Close the open end of a robot arm's hub against water jets and dust (IP65), in a way that lets a fitter open it to reach the screws inside.

The hub is a steel barrel, 133 mm outside. Its mouth is bored to 124.6 mm for 10 mm, with a 1 mm lead-in. Two posts stand inside with M8 threads, 15 mm deep, at a radius of 49 mm on opposite sides; their ends are flush with the barrel's end, which is the datum. Two shallow notches in the barrel's end let a screwdriver under whatever sits there. The cover turns with the arm and carries no load but the bolts' clamping and the water. It is the most visible face of the robot. 200 a year are needed.

With no load to carry, the cover can be light: 6061-T6, turned from bar. A pressed lid would need a tool for only 200 a year.

A 4 mm disc of 133 mm covers the barrel's whole end, so the screwdriver notches get under its rim. It rests on barrel and posts together, because these are flush, and the bolts do not bend it.

An 8 mm long spigot, 124.4 mm in diameter, enters the bore. Its groove is 120.6 mm at the bottom and holds an O-ring of 2.5 mm cord. The gap to the bore is 2.0 mm, so the ring is squeezed by 20%. The spigot is hollowed to 114 mm, which leaves 3.3 mm under the groove.

The bolt holes would leak as well. Each 9 mm hole has a recess of 13.5 x 1.6 mm for a small O-ring under the bolt's flange.

The part in FreeCAD (millimetres):

```python
"""Hub cover."""

import math
import FreeCAD as App
import Part
from FreeCAD import Vector

CLEAR = {4: 4.5, 5: 5.5, 6: 6.6, 8: 9, 10: 11}  # ISO 273 medium
EDGE = 0.5  # usual chamfer
LEAD_IN = 1
BARREL_D = 133
BARREL_SEAT = 124.6
COVER_T, COVER_SCREW_R = 4, 49
COVER_SPIGOT_L, COVER_POCKET, COVER_PLAY = 8, 114, 0.2
COVER_GROOVE_D = 120.6
COVER_GROOVE_W = 3.15
COVER_GROOVE_AT = 2.5
BOLT_RING_SEAT = (13.5, 1.6)


def polar(radius, angle):
    return radius * math.cos(math.radians(angle)), radius * math.sin(math.radians(angle))


def ring_of(pcd, count, first=0):
    return [polar(pcd / 2, first + k * 360 / count) for k in range(count)]


COVER_HOLES = ring_of(2 * COVER_SCREW_R, 2)


def half_section(*corners):
    """Half of a turned section. A corner is (diameter, z) or (diameter, z, chamfer)."""
    points = [Vector(c[0] / 2, 0, c[1]) for c in corners]
    outline = []
    for k, (corner, point) in enumerate(zip(corners, points)):
        neighbours = points[k - 1], points[(k + 1) % len(points)]
        outline += [point + (other - point).normalize() * corner[2] for other in neighbours] if len(corner) > 2 else [point]
    return Part.Face(Part.makePolygon(outline + [outline[0]]))


spigot, groove = BARREL_SEAT - COVER_PLAY, -COVER_GROOVE_AT
section = half_section((0, 0), (COVER_POCKET, 0), (COVER_POCKET, -COVER_SPIGOT_L), (spigot, -COVER_SPIGOT_L, EDGE), (spigot, groove - COVER_GROOVE_W),
                       (COVER_GROOVE_D, groove - COVER_GROOVE_W), (COVER_GROOVE_D, groove), (spigot, groove), (spigot, 0),
                       (BARREL_D, 0), (BARREL_D, COVER_T, LEAD_IN), (0, COVER_T))
cover = section.revolve(Vector(0, 0, 0), Vector(0, 0, 1), 360)
for x, y in COVER_HOLES:
    cover = cover.cut(Part.makeCylinder(CLEAR[8] / 2, 3 * COVER_T, Vector(x, y, -COVER_T)))
    cover = cover.cut(Part.makeCylinder(BOLT_RING_SEAT[0] / 2, COVER_T, Vector(x, y, COVER_T - BOLT_RING_SEAT[1])))

result = cover
Part.show(result)
```
